In a battery cabinet whose floor is cut open for cables, this cross member takes the front ends of two runners, on which the batteries slide in, to the side walls, 597 apart. Measured from the floor's upper face and the door's outer face, its top must lie level with threshold and runners at 22.2 up, and it fits between the threshold's rear edge at 32 and the runners' ends at 54.5. The runners, 115 either side of the middle, press down with up to 420 N on the left and then 330 N on the right, to be borne with a factor of three; the shell is dipped in a phosphating bath after welding, and 1,000 cabinets are built a year.

A 7/8 inch square tube is 22.2 high, which is exactly the height wanted, so the bearer is sawn from stock with no machining on top. S235 welds readily to the walls, the floor and the runners.

The wall thickness follows from bending. The left wall carries 392 N, and 392 × 183.5 = 72 N·m at the left runner. A 2 mm wall has a section modulus of 933 mm³, giving 77 MPa, and three times that, 231, stays just under 235. A 1.5 mm wall would reach 97 MPa and fail the factor. This counts on no help from the floor.

Once welded in, the tube is closed at both ends. A 6 mm cross hole 20 from each end vents it during welding and lets the bath run out when the shell is tipped onto its front. It must be tipped so after the dip: upright, the bath would stay 6 deep in the tube, below the holes. Both holes lie at mid-height near the supports, where bending is small.

CAD program (build123d, mm):

```python
"""Bearer. It lies behind the sill and takes the runners' load to both side walls.
Drawn along y with its middle at the origin, z up; in the cabinet it is turned 90 degrees about z, to lie from wall to wall."""

from build123d import *

T = 1.52
WIDTH = 600
TUBE_W, TUBE_WALL, TUBE_R = 22.225, 2, 3  # 7/8 inch square tube
WALL_X = WIDTH / 2 - T
VENT_D, VENT_INSET = 6, 20
BEARER_L = 2 * WALL_X


def across(y):
    """The plane square to the tube's length at y; it looks toward -y."""
    return Plane.XZ.offset(-y)


length = BEARER_L

with BuildPart() as tube:
    with BuildSketch(across(length / 2)):
        RectangleRounded(TUBE_W, TUBE_W, TUBE_R)
        offset(amount=-TUBE_WALL, mode=Mode.SUBTRACT)
    extrude(amount=length)
    with BuildSketch(Plane.YZ):
        with GridLocations(length - 2 * VENT_INSET, 0, 2, 1):
            Circle(VENT_D / 2)
    extrude(amount=TUBE_W, both=True, mode=Mode.SUBTRACT)

result = tube.part
```
